This is the first bone of a printed finger, the same for all four: 400 a year. Datum: the knuckle pin's axis, x forward, z up.

- Knuckle: 5.6 mm pin in a palm slot 7 mm wide. Round noses of 7.5 mm radius stand beside it.
- Palm stop: a face at x = 0 from z = 5.9 to 7.3. Above it stands half a band post, with a 3.2 mm neck to z = 9 and a 4.4 mm cap to 11. One elastic goes round it and your part.
- Fingertip: 5.6 mm pin at x = 30 in a 7 mm fork, cheeks 7.4 mm in radius. When straight, its shoulders butt at x = 24.8, up to z = 8. A second elastic runs to its post, at z = 5.2 to 6.9.
- Cord: 0.6 mm, comes down behind the knuckle, passes under both pins and closes the finger. About 19 mm is available.

Both joints turn 90 degrees. A fingertip bent backwards gives 1650 N mm at the knuckle.

Two jobs set the shape: giving the cord its arms, and stopping the finger when it is straight.

The rear tongue is drawn down to a lobe, so the cord runs up to 6.8 mm from the knuckle pin. Round the front pin its groove has a floor of 4.3 mm radius, for an arm of 4.6 when straight. As the fingertip bends, the cord lifts off that floor onto the front edge of the bridge inside the link, and the arm grows to about 6. The two arms average about 6.4 and 5.5, so 90 degrees each use (6.4 + 5.5) × 1.57 = 18.7 mm, just within the 19.

A shelf at x = 0 meets the palm's face with 1650 / 6.6 = 250 N, or 28 MPa on 6.4 by 1.4 mm. The band tab above it falls back 0.4 mm at its top, so the load stays off the thin neck.

Tongues are 6.4 mm wide, 0.3 mm clear a side, with 6 mm bores. A hood 14 mm wide covers the middle and meets the fingertip's shoulders.

It prints in PLA on its flat keel without support. The cord's tunnel is only 2 mm wide and is bridged, so nothing has to be picked out of it.

The part in build123d (millimetres):

```python
"""Proximal link."""

from math import asin, copysign, cos, degrees, radians, sin
from build123d import *

RUN = 0.4  # play on the diameter of a printed pin
THROUGH = 60  # reach of a cut that goes right through
EDGE_BREAK = 0.4
PIN_D = 5.6
BORE = PIN_D + RUN
LEAD_IN = 0.4
FINGER_W = 14
TONGUE = 6.4
LINK_L, TONGUE_R = 30, 5.5
KEEL, LOBE_R = 7, 4.5  # the link's underside, and the round with which each tongue runs into it
HOOD_X, HOOD_TOP, HOOD_CROWN, HOOD_R, HOOD_BEVEL = (4.8, 24.8), (10.4, 9), 1.6, 3, 1.2
HOOD_FOOT, HOOD_CLEAR, HOOD_WAIST = (10.6, 20.4), 8, 16  # its flanks taper to the foot from this angle on the clearing circles
CAP_W, NECK_W, HOOK_LIP = 4.4, 3.2, 0.6
HOOK_TOP = 11
SHELF = 7.3
REAR_TAB_L, NOTCH_L, NOTCH_W = 8.6, 11, 7.6
TAB_RELIEF = 0.4  # the rear tab's face falls back by this at its top, so that a finger bent back bears on the shelf and not on the hook's neck
FRONT_TAB, FRONT_TAB_Z, FRONT_NECK_END = (27.8, 37.7), (8.3, 10.3), 35
BAND_ROOM = 1.7
POCKET_FLOOR = 5.2
CHANNEL_D = 2
CORD_GROOVE, CORD_ARM = 0.5, 4.3  # depth of the cord's groove round the rear tongue; radius of its floor round the front pin
BRIDGE_X, BRIDGE_TOP, BRIDGE_R = (9, 25.6), -3.5, 3  # the cord runs over this bridge inside the link


def polar(r, angle):
    return r * cos(radians(angle)), r * sin(radians(angle))


def side(y=0):
    """The plane across the hand at y; its sketches are in x and z."""
    return Plane.XZ.offset(-y)


def slot(x0, x1, width, y=0):
    """A sketch with round ends from x0 to x1."""
    with BuildSketch() as sketch:
        with Locations(((x0 + x1) / 2, y)):
            SlotOverall(x1 - x0, width)
    return sketch.sketch


def tongue_end(play=0):
    """The side view of a tongue's end about its pin, or of a face this far outside it: round above, and drawn down to a lobe that gives the cord its arm."""
    drop = KEEL - LOBE_R
    lean = degrees(asin((TONGUE_R - LOBE_R) / drop))
    (x0, z0), (x1, z1) = polar(TONGUE_R + play, -lean), polar(LOBE_R + play, -lean)
    with BuildSketch() as sketch:
        with BuildLine():
            ThreePointArc((x0, z0), (0, TONGUE_R + play), (-x0, z0))
            Line((-x0, z0), (-x1, z1 - drop))
            ThreePointArc((-x1, z1 - drop), (0, -KEEL - play), (x1, z1 - drop))
            Line((x1, z1 - drop), (x0, z0))
        make_face()
    return sketch.sketch


def pin_bore(x, z, y0, y1, d, high=THROUGH):
    """A bore across the hand from y0 to y1, with a lead-in at y0. high gives it flats that key the pin."""
    way = copysign(1, y1 - y0)
    with BuildPart() as bore:
        with BuildSketch(Plane.XY.offset(z)):
            Polygon((x, y0), (x + d / 2 + LEAD_IN, y0), (x + d / 2, y0 + way * LEAD_IN), (x + d / 2, y1), (x, y1), align=None)
        revolve(axis=Axis((x, 0, z), (0, 1, 0)))
        with Locations((x, 0, z)):
            Box(THROUGH, 2 * THROUGH, high, mode=Mode.INTERSECT)
    return bore.part


def hook(length):
    """Half of a knuckle's band post: flat at x = 0, where the two halves meet, and round at its far end."""
    with BuildPart() as part:
        for z0, z1, width, end in ((SHELF, HOOK_TOP, NECK_W, length - HOOK_LIP), (SHELF + BAND_ROOM, HOOK_TOP, CAP_W, length)):
            with BuildSketch(Plane.XY.offset(z0)):
                add(slot(-end, end, width))
                split(bisect_by=Plane.YZ)
            extrude(amount=z1 - z0)
        chamfer([e for e in part.faces().sort_by(Axis.Z)[-1].edges() if e.center().X > 0.01], EDGE_BREAK)
    return part.part


with BuildPart() as hood:
    with BuildSketch(Plane.YZ.offset(HOOD_X[0])) as section:
        with BuildLine():
            half, eaves = FINGER_W / 2, HOOD_TOP[0] - HOOD_CROWN
            ThreePointArc((-half, eaves), (0, HOOD_TOP[0]), (half, eaves))
            Polyline((half, eaves), (half, -KEEL - 1), (-half, -KEEL - 1), (-half, eaves))
        make_face()
        fillet(section.vertices().group_by(Axis.Y)[-1], HOOD_R)
    fall = Vector(HOOD_X[1] - HOOD_X[0], 0, HOOD_TOP[1] - HOOD_TOP[0])
    extrude(amount=fall.length, dir=fall.normalized())
    split(bisect_by=Plane.XY.offset(-KEEL))
    chamfer(hood.edges().filter_by(Axis.X).group_by(Axis.Z)[0], HOOD_BEVEL)
    # clear of the palm's noses and of the tip's cheeks
    with BuildSketch(side()):
        for x, foot, way in ((0, HOOD_FOOT[0], 1), (LINK_L, HOOD_FOOT[1], -1)):
            with Locations((x, 0)):
                Circle(HOOD_CLEAR)
            Polygon(*[(x, 0), (x, -KEEL), (foot, -KEEL), (x + way * polar(HOOD_CLEAR, HOOD_WAIST)[0], polar(HOOD_CLEAR, HOOD_WAIST)[1])][::way], align=None)
    extrude(amount=FINGER_W, both=True, mode=Mode.SUBTRACT)
with BuildPart() as link:
    with BuildSketch(side()):
        with Locations((0, 0), (LINK_L, 0)):
            add(tongue_end())
        with Locations((0, -KEEL)):
            Rectangle(LINK_L, KEEL + TONGUE_R, align=Align.MIN)
        Rectangle(HOOD_X[1], SHELF, align=Align.MIN)  # the shelf butts on the palm's, and takes the stop's load
        with Locations((HOOD_X[1], POCKET_FLOOR)):
            Rectangle(LINK_L, 1, align=Align.MIN, mode=Mode.SUBTRACT)
    extrude(amount=TONGUE / 2, both=True)
    add(hood.part)
    with BuildSketch(Plane.XY.offset(SHELF)):
        add(slot(-NOTCH_L, NOTCH_L, NOTCH_W))
    extrude(amount=10, mode=Mode.SUBTRACT)
    add(hook(REAR_TAB_L))
    with BuildSketch(side()):
        Polygon((0, SHELF), (TAB_RELIEF, HOOK_TOP), (0, HOOK_TOP), align=None)
    extrude(amount=CAP_W, both=True, mode=Mode.SUBTRACT)
    # tab for the middle joint's band
    with BuildSketch():
        add(slot(FRONT_TAB[0] + HOOK_LIP, FRONT_NECK_END, NECK_W))
    extrude(amount=FRONT_TAB_Z[0])
    for z, end in ((POCKET_FLOOR, FRONT_NECK_END), (FRONT_TAB_Z[0], FRONT_TAB[1] - HOOK_LIP / 2)):  # a gusset carries the tab's nose in print
        with BuildSketch(Plane.XY.offset(z)):
            add(slot(LINK_L, end, NECK_W))
    loft()
    with BuildSketch(Plane.XY.offset(FRONT_TAB_Z[0])):
        add(slot(*FRONT_TAB, CAP_W))
    extrude(amount=FRONT_TAB_Z[1] - FRONT_TAB_Z[0])
    chamfer(link.faces(Select.LAST).sort_by(Axis.Z)[-1].edges(), EDGE_BREAK)
    for x in (0, LINK_L):
        for way in (-1, 1):
            add(pin_bore(x, 0, way * TONGUE / 2, 0, BORE), mode=Mode.SUBTRACT)
    # the cord's groove round both tongues, and its tunnel over the bridge between them
    with BuildSketch(mode=Mode.PRIVATE) as bridge:
        with Locations((sum(BRIDGE_X) / 2, BRIDGE_TOP)):
            RectangleRounded(BRIDGE_X[1] - BRIDGE_X[0], 10, BRIDGE_R, align=(Align.CENTER, Align.MAX))
    with BuildSketch(side()):
        with Locations((0, BRIDGE_TOP + CHANNEL_D)):
            Rectangle(2 * LINK_L, 10, align=(Align.MIN, Align.MAX))
        with Locations((0, TONGUE_R / 2), (LINK_L + 2 * KEEL, TONGUE_R / 2)):
            Rectangle(2 * KEEL, 2 * KEEL, align=Align.MAX)
        add(tongue_end(-CORD_GROOVE), mode=Mode.SUBTRACT)
        with Locations((LINK_L, 0)):
            Circle(CORD_ARM, mode=Mode.SUBTRACT)
        add(bridge.sketch, mode=Mode.SUBTRACT)
    extrude(amount=CHANNEL_D / 2, both=True, mode=Mode.SUBTRACT)

result = link.part
```
